The moving arcing contact of our SF6 breaker grips a fixed pin, 14 mm across, and lets go of it last. Please design its body. Heights count from the deck on which it stands.

- The hollow drive rod passes through the deck as an M14 × 1 stud, 12 mm high. Gas must flow from the contact into the rod's 10 mm bore.
- A loose valve ring on the deck, 20.5 × 51 × 1 mm, must stay centred and lift 2 mm.
- An insulating tube of 22 mm bore snaps on from above and starts at 8 mm.
- Six tungsten-copper tips, each a 54 degree arc, do the gripping. They add 5 mm to the height and lap 7 mm into a 16 mm bore. Their lips form a 13 mm circle and end 2 mm below the top.
- With the breaker closed, the pin's full diameter begins at 54 mm. The lips must leave it after 16 mm of travel.

It carries 31.5 kA for milliseconds and must last 2,000 operations. Yearly need: 3,000.

Contact until 16 mm of travel puts the lips at 54 + 16 = 70 mm. The body is therefore 70 + 2 − 5 = 67 mm high, and the tips are brazed to it.

Six slits, 0.8 mm wide, run from 26 mm to the top and make six spring fingers with a 2 mm wall. The pin bends each by 0.5 mm. The grip is 3 × 120,000 × 7 × 0.5 / 41³ = 18 N a finger, and the stress at the root is 18 × 41 × 1.6 / 7 = 170 MPa. CuCr1Zr is springy enough for that and keeps its hardness up to about 450 °C. Silver brazing takes over 600 °C, so the tips are brazed by induction with the fingers' roots chilled; in a furnace the whole body would go soft and the fingers would lose their grip. The body is turned from bar, then slit.

At the foot, a 20 mm neck centres the valve ring. The collar above it starts at 3 mm, which gives the ring its 2 mm of lift. The collar also has a 24 mm hexagon for tightening, so the tulip locks the deck on the rod.

Above the collar, a 22 mm seat with a 0.5 mm barb holds the insulating tube.

The part in build123d (millimetres):

```python
"""Arcing tulip. Spring fingers, drawn free; its threaded foot locks the deck on the rod."""

from build123d import *

FLAP_T = 1
FLAP_LIFT = 2
STUD_D = 14
SHROUD_BORE = 22
SHROUD_FOOT = 10
BARB, BARB_L, BARB_Z = 0.5, 3, 4
TULIP_D, TULIP_L, TULIP_BORE, TULIP_BASE = 20, 67, 16, 14
TULIP_COLLAR_D, TULIP_COLLAR, TULIP_AF = 27, 5, 24
SLITS, SLIT_W, SLIT_ROOT = 6, 0.8, 26
SHROUD_Z = FLAP_T + FLAP_LIFT + TULIP_COLLAR


def half_section(corners):
    """A sketch of corners (radius, height), or (radius, height, blend)."""
    with BuildSketch(Plane.XZ, mode=Mode.PRIVATE) as section:
        with BuildLine():
            Polyline(*[corner[:2] for corner in corners], close=True)
        make_face()
        for r, z, *blend in corners:
            if blend:
                fillet(section.vertices().sort_by_distance((r, z, 0))[0], *blend)
    return section.sketch


def ring(bore, outside, height, z=0):
    with BuildPart(mode=Mode.PRIVATE) as part:
        with BuildSketch(Plane.XY.offset(z)):
            Circle(outside / 2)
            Circle(bore / 2, mode=Mode.SUBTRACT)
        extrude(amount=height)
    return part.part


def hexagon(across_flats, height, z=0):
    with BuildPart(mode=Mode.PRIVATE) as part:
        with BuildSketch(Plane.XY.offset(z)):
            RegularPolygon(across_flats / 2, 6, major_radius=False)
        extrude(amount=height)
    return part.part


def tulip_outside():
    """From the fingers' end over the shroud's seat and barb to the collar."""
    seat, barb, end = SHROUD_BORE / 2, SHROUD_Z + BARB_Z, SHROUD_Z + SHROUD_FOOT
    return [(TULIP_D / 2, TULIP_L), (TULIP_D / 2, end + 2), (seat, end), (seat, barb + BARB_L), (seat + BARB, barb), (seat, barb), (seat, SHROUD_Z)]


with BuildPart() as tulip:
    revolve(half_section([*tulip_outside(), (TULIP_D / 2, SHROUD_Z), (TULIP_D / 2, 0), (0, 0), (0, TULIP_L)]), Axis.Z)
    add(ring(STUD_D, TULIP_COLLAR_D, TULIP_COLLAR, FLAP_T + FLAP_LIFT))
    add(hexagon(TULIP_AF, TULIP_L), mode=Mode.INTERSECT)
    with Locations((0, 0, TULIP_L)):
        CounterBoreHole(STUD_D / 2, TULIP_BORE / 2, TULIP_L - TULIP_BASE)
    with BuildSketch(Plane.XY.offset(SLIT_ROOT)):
        with PolarLocations(TULIP_D / 2, SLITS):
            Rectangle(TULIP_D / 2, SLIT_W)
    extrude(amount=TULIP_L, mode=Mode.SUBTRACT)

result = tulip.part
```
